- Stops dust and warm air from rising out of a robot's body into the closed pedestal above it, where cables pass.
- Fits a round 50 mm hole in an aluminium plate 6 mm thick. The pedestal's floor lies on the plate, so nothing may rise above its top face.
- Datum: the hole's centre. Three leads, one of 5 mm and two of 4 mm, pass as a bundle on the centre and fit within 11.8 mm.
- One 3 mm lead passes 14 mm forward and 10 mm to the side.
- All four leads come with their plugs on.
- The leads move slightly with vibration and must not chafe.
- No load beyond its own weight; air up to about 55 °C.
- 200 a year.

Bare leads in a metal hole would chafe, and a gland for each would need more room than this barrier is worth. There is no water pressure here, only dust and air, so a soft disc will do.

I cut it from 3 mm EPDM sheet, half the plate's thickness, so it lies wholly inside the hole with its top flush. At 49.7 mm across it drops in without buckling and leaves 0.15 mm all round for a bead of sealant. The hole has no ledge, so strips of tape across the top must hold the disc flush until the sealant sets. The bundle gets one 12 mm hole and the single lead a 3 mm hole that fits it closely. The gaps between the three bundled leads need sealant too.

The plugs won't pass these holes, so a slit lets the leads in from the side. It runs from the rim through the 3 mm hole to the 12 mm one, about 19 mm in one straight line, and is drawn 0.2 mm wide, about what one stroke of a laser takes away. The soft disc is twisted open there and takes the three bundled leads first, then the single one. Sealant then closes the slit.

A laser cuts the outline, both holes and the slit in one pass, so no mould or die is needed for 200 a year.

The model, in CadQuery:

```python
"""Pedestal bung. Keeps dust and the body's air out of the shut pedestal. A slit lets the leads in with their plugs on.
The origin is the hole's centre, on the disc's underside; -x is forward"""

import cadquery as cq

BODY_X = 21  # with CABLE_X and PAN_X it puts the disc's centre at x = 0
CABLE_X = 206
CABLE_HOLE = 50
BUNG_T = 3
SLIT_W = 0.2  # one stroke of the laser
PAN_X = -185
PEDESTAL_LEADS = {"head": (0, 0, 12), "sonars": (-14, 10, 3)}  # x, y and diameter of each hole


disc = cq.Workplane("XY").moveTo(BODY_X - CABLE_X - PAN_X, 0).circle((CABLE_HOLE - 0.3) / 2).extrude(BUNG_T)
for x, y, d in PEDESTAL_LEADS.values():
    disc = disc.cut(cq.Workplane("XY").moveTo(x, y).circle(d / 2).extrude(BUNG_T))
x, y, _ = PEDESTAL_LEADS["sonars"]
slit = cq.Workplane(cq.Plane(origin=(0, 0, 0), xDir=(x, y, 0), normal=(0, 0, 1))).box(
    CABLE_HOLE / 2, SLIT_W, BUNG_T, centered=(False, True, False)
)  # the slit, from the middle through the single lead's hole and past the rim

result = disc.cut(slit)
```
